- Rear shell of a magnifier lamp's handle: holds cells, switch board and the head's yoke, and hinges between two legs.
- Datum: the leg axis projected on the back face; y up, z to the front.
- Legs: 17 mm wide, inner faces x ±19, axis z 13. Square nuts (5.5 x 2.4) seat at x ±15.5, on M3 screws with 4 mm shoulders and tips at x ±11; springs press each leg on with 174 N. Legs stop when straight below, and swing forward half a turn.
- Front cover joins at z 20.5; its screws (2.2 mm) enter at z 11, at (0, -1.5) and (±10.5, 67.5).
- Yoke: tang on z 11, y 104 to 114; 2.9 x 13 screws from the back at (±12.5, 108). It presses two 1 mm leads at y 106.
- Two AA cells, axes x ±7.5, z 10; contact plates 0.5 mm thick, backs at y 4.3 and 61.8.
- Board 31.5 x 26, centred at y 90 on z 11, screws (11, 81.5), (-11, 98.5); plug axis y 85, z 8.4, left side. Thumb slider 12 x 20, travel 2.
- Loads: 0.85 N m at the legs, 1.75 N m through the yoke.
- 100,000 yearly.

This shell locates nearly everything, so it is one ABS moulding: a box 124 mm long, 37 wide and 20.5 deep with 2 mm walls, open to the front so that parts drop in.

At the legs, rings of 14.6 mm outside and 9.4 mm bore stand 0.5 mm proud. Their mean radius of 6 mm sets the friction. Each nut drops into a slot whose floor holds it on the axis and keeps it from turning. A lug behind each leg, reaching to x 21, stops it when straight. Slides form these side features and the plug's 4.6 mm hole.

The yoke's screws sit in wells 8.8 mm across, webbed to the side walls because they carry the head's moment. A notched rib at y 106 grips the leads under the tang.

Two slotted walls hold the contact plates, and two saddles carry the cells. The slider's slot is 23 x 12.4 mm, which leaves 0.5 mm beyond each end of its travel.

The model, in FreeCAD:

```python
"""Handle body."""

import FreeCAD as App
import Part
from FreeCAD import Vector
from math import copysign, radians, tan

WALL, RIB, PLAY = 2, 1.2, 0.2
DRAFT, RIB_DRAFT = 1, 0.6
PIN_L = 8
PIVOT_HOLE = 4.2
PIVOT_FLOOR = 3
DISCS = 3
DISC_H = 0.5
NUT_W, NUT_T, NUT_PLAY, TIP_SLOT = 5.5, 2.4, 0.1, 3.4
GRIP = PIN_L - DISCS * DISC_H
FOLD_RING = (14.6, 9.4)
PILOT = 1.8
BOSS_D = 5
YOKE_HOLE = 3.2
YOKE_RECESS = 6.1
YOKE_WELL_D = 8.8
YOKE_SEAT = 7.8
LEG_R = 8.5
LEG_X = 19
HANDLE_X, HANDLE_D, RIM, HANDLE_FOOT, HANDLE_TOP, FOLD_Z = 18.5, 23, 20.5, -9, 115, 13
BROW_Y = 110.5
EAR_R = 11.5
INSIDE_X, NUT_SEAT_X = HANDLE_X - WALL, LEG_X + PIVOT_FLOOR - GRIP
STOP_Y0, STOP_Y1, STOP_T, STOP_X = -8, -2.5, 3.5, 21
BOSS_H = 11
COVER_SCREWS = [(0, -1.5), (10.5, 67.5), (-10.5, 67.5)]
BOARD_SCREWS = [(11, 81.5), (-11, 98.5)]
YOKE_SCREWS = [(12.5, 108), (-12.5, 108)]
CELL_D = 14.3
CELL_X = 7.5
CELL_Z = 10
BAY_Y0 = 4.3
BAY_Y1 = 61.8
BAY_H = 14
SADDLES = (20, 46)
CONTACT_T = 0.5
CONTACT_W = 11
BOARD_Y = 90
SLIDER_W = 12
SLIDER_L = 20
SLIDER_TRAVEL = 2
OVERTRAVEL = 0.5
SOCKET_Y = -5
SOCKET_H = 5.2
PLUG_HOLE, PLUG_RECESS = 4.6, 9
WIRE_D = 1
WIRE_GRIP = 0.7
CLAMP_Y = 106
CLAMP_X = 4
CHEEK_W = 15


def lean(height, angle=DRAFT):
    return height * tan(radians(angle))


def block(x0, x1, y0, y1, z0, z1, draft=0):
    """A box that has these sizes at z0 and narrows toward z1."""
    x, y, h = abs(x1 - x0) / 2, abs(y1 - y0) / 2, abs(z1 - z0)
    inset = lean(h, draft)
    solid = Part.makeWedge(-x, 0, -y, inset - y, inset - x, x, h, y, y - inset, x - inset)
    solid.rotate(Vector(0, 0, 0), Vector(1, 0, 0), copysign(90, z1 - z0))
    solid.translate(Vector((x0 + x1) / 2, (y0 + y1) / 2, z0))
    return solid


def post(places, d, z0, z1, draft=0):
    """A round boss or hole at each place: d at z0, narrowing toward z1."""
    h, start, way = abs(z1 - z0), Vector(0, 0, z0), Vector(0, 0, z1 - z0)
    if draft:
        pin = Part.makeCone(d / 2, d / 2 - lean(h, draft), h, start, way)
    else:
        pin = Part.makeCylinder(d / 2, h, start, way)
    return Part.makeCompound([pin.translated(Vector(x, y, 0)) for x, y in places])


def cross_pin(d, x0, x1, y, z):
    """A hole or pad along x."""
    return Part.makeCylinder(d / 2, abs(x1 - x0), Vector(min(x0, x1), y, z), Vector(1, 0, 0))


def nut_slot(side, seat_x, y, z, mouth, tip_x, tip_z):
    """A pivot hole on the axis (y, z), and a slot from the depth mouth in whose bottom the square nut lies; a narrower one, to tip_z, clears the screw's tip."""
    half, grow = (NUT_W + NUT_PLAY) / 2, lean(abs(mouth - z), RIB_DRAFT)
    flare = lean(abs(mouth - tip_z), RIB_DRAFT)
    tip_half = TIP_SLOT / 2 + flare
    nut = block(side * (seat_x + grow), side * (seat_x - NUT_T - NUT_PLAY - grow), y - half - grow, y + half + grow, mouth, z + copysign(half, z - mouth), RIB_DRAFT)
    tip = block(side * (seat_x - NUT_PLAY + flare), side * (tip_x - flare), y - tip_half, y + tip_half, mouth, tip_z, RIB_DRAFT)
    pivot = cross_pin(PIVOT_HOLE, side * (seat_x - 1), side * (seat_x + GRIP - PIVOT_FLOOR), y, z)
    return nut.fuse(tip).fuse(pivot)


def brow(z):
    """Where the slanted top of the handle lies at depth z."""
    return BROW_Y + (HANDLE_TOP - BROW_Y) * (HANDLE_D - z) / (HANDLE_D - CHEEK_W - PLAY)


def floor_edges(shape, z):
    """The edges that lie at depth z, without the one at the open top of the handle."""
    return [
        e for e in shape.Edges
        if all(abs(v.Z - z) < 0.001 for v in e.Vertexes) and e.CenterOfMass.y < HANDLE_TOP
    ]


body = block(-HANDLE_X, HANDLE_X, HANDLE_FOOT, HANDLE_TOP + 1, RIM, 0, DRAFT)
body = body.makeFillet(WALL, floor_edges(body, 0))
body = body.cut(block(-INSIDE_X, INSIDE_X, HANDLE_FOOT + WALL, HANDLE_TOP + 5, RIM, WALL, DRAFT))
body = body.makeFillet(0.7, floor_edges(body, WALL))
outline = [(brow(RIM), RIM), (HANDLE_TOP, CHEEK_W + PLAY), (HANDLE_TOP, 0), (HANDLE_TOP + 2, 0), (HANDLE_TOP + 2, RIM)]
top = Part.makePolygon([Vector(-HANDLE_X, y, z) for y, z in outline + outline[:1]])
body = body.cut(Part.Face(top).extrude(Vector(2 * HANDLE_X, 0, 0)))

# Cell bay: two end walls with slots for the contacts, and two saddles
for y, way, slots in ((BAY_Y0, 1, [(0, 2 * CELL_X + CONTACT_W)]), (BAY_Y1, -1, [(CELL_X, CONTACT_W), (-CELL_X, CONTACT_W)])):
    body = body.fuse(block(-INSIDE_X - 1, INSIDE_X + 1, y - way * 1.5, y + way * (CONTACT_T + PLAY + RIB), WALL, BAY_H, RIB_DRAFT))
    for x, w in slots:
        grow = lean(BAY_H - WALL, RIB_DRAFT)
        body = body.cut(block(x - w / 2 - PLAY, x + w / 2 + PLAY, y - way * grow, y + way * (CONTACT_T + PLAY + grow), BAY_H, WALL, RIB_DRAFT))
        body = body.cut(block(x - w / 2 + 1, x + w / 2 - 1, y + way * 0.3, y + way * 3, BAY_H, WALL, RIB_DRAFT))
for y in SADDLES:
    saddle = block(-INSIDE_X - 1, INSIDE_X + 1, y - RIB / 2, y + RIB / 2, WALL, WALL + 3)
    for x in (CELL_X, -CELL_X):
        saddle = saddle.cut(Part.makeCylinder(CELL_D / 2 + 0.1, 2 * RIB, Vector(x, y - RIB, CELL_Z), Vector(0, 1, 0)))
    body = body.fuse(saddle)

for side in (1, -1):
    ear_x = INSIDE_X + PLAY
    ear = cross_pin(2 * EAR_R, side * ear_x, side * (ear_x + WALL - 0.5), 0, FOLD_Z)
    body = body.fuse(ear.common(block(-LEG_X, LEG_X, -EAR_R, HANDLE_FOOT + 1, 0, RIM)))
    # Rubbing ring, the stop that meets the leg when it is straight, and a box for the pivot nut
    body = body.fuse(cross_pin(FOLD_RING[0], side * (HANDLE_X - 1), side * LEG_X, 0, FOLD_Z))
    body = body.cut(cross_pin(FOLD_RING[1], side * HANDLE_X, side * LEG_X, 0, FOLD_Z))
    stop = FOLD_Z - LEG_R
    pad = block(side * (HANDLE_X - 1.5), side * STOP_X, STOP_Y0, STOP_Y1, stop - STOP_T, stop)
    pad_x = side * (HANDLE_X - 1.5 + STOP_X) / 2
    for r, y, z in ((1, STOP_Y0, stop - STOP_T), (1, STOP_Y1, stop - STOP_T), (0.5, STOP_Y1, stop), (0.3, STOP_Y0, stop)):
        middle = Vector(pad_x, y, z)
        pad = pad.makeFillet(r, [e for e in pad.Edges if e.CenterOfMass.distanceToPoint(middle) < 0.01])
    body = body.fuse(pad)
    box_x, box_z = NUT_SEAT_X - NUT_T - 1.5, FOLD_Z + NUT_W / 2 + 0.5
    body = body.fuse(block(side * box_x, side * (INSIDE_X + 1), -BAY_Y0, BAY_Y0 - 0.1, WALL, box_z, RIB_DRAFT))
    body = body.cut(nut_slot(side, NUT_SEAT_X, 0, FOLD_Z, box_z, box_x - 1, WALL))

# Screw bosses, and wells for the yoke's screws, which carry the head and are webbed to the side walls
body = body.fuse(post(COVER_SCREWS + BOARD_SCREWS, BOSS_D + 0.2, WALL, BOSS_H, RIB_DRAFT))
body = body.cut(post(COVER_SCREWS + BOARD_SCREWS, PILOT, BOSS_H, WALL, RIB_DRAFT))
x, y = YOKE_SCREWS[0]
web = block(x, INSIDE_X + 1, y - YOKE_RECESS / 2, y + YOKE_RECESS / 2, WALL, BOSS_H, RIB_DRAFT)
well = web.fuse(post([(x, y)], YOKE_WELL_D, WALL, BOSS_H, RIB_DRAFT))
body = body.fuse(well).fuse(well.mirror(Vector(0, 0, 0), Vector(1, 0, 0)))
body = body.cut(post(YOKE_SCREWS, YOKE_RECESS, 0, YOKE_SEAT, RIB_DRAFT))
body = body.cut(post(YOKE_SCREWS, YOKE_HOLE, YOKE_SEAT, BOSS_H))

# The yoke's tang clamps the lamp leads in the notch of this rib
body = body.fuse(block(-CLAMP_X, CLAMP_X, CLAMP_Y - 0.75, CLAMP_Y + 0.75, WALL, BOSS_H, RIB_DRAFT))
body = body.cut(block(-WIRE_D - 0.3, WIRE_D + 0.3, CLAMP_Y - 1, CLAMP_Y + 1, BOSS_H, BOSS_H - WIRE_GRIP))

# Slot for the slider and hole for the plug
r = SLIDER_W / 2 + PLAY
end = (SLIDER_L + SLIDER_TRAVEL + 2 * OVERTRAVEL) / 2
y0, y1 = BOARD_Y - end + r, BOARD_Y + end - r
slot = Part.Wire([
    Part.LineSegment(Vector(r, y0, 0), Vector(r, y1, 0)).toShape(),
    Part.Arc(Vector(r, y1, 0), Vector(0, y1 + r, 0), Vector(-r, y1, 0)).toShape(),
    Part.LineSegment(Vector(-r, y1, 0), Vector(-r, y0, 0)).toShape(),
    Part.Arc(Vector(-r, y0, 0), Vector(0, y0 - r, 0), Vector(r, y0, 0)).toShape(),
])
body = body.cut(Part.Face(slot).extrude(Vector(0, 0, WALL)))
body = body.cut(cross_pin(PLUG_HOLE, -INSIDE_X + 1, -HANDLE_X, BOARD_Y + SOCKET_Y, BOSS_H - SOCKET_H / 2))
body = body.cut(cross_pin(PLUG_RECESS, -HANDLE_X + 0.8, -HANDLE_X, BOARD_Y + SOCKET_Y, BOSS_H - SOCKET_H / 2))

result = body.removeSplitter()
Part.show(result)
```
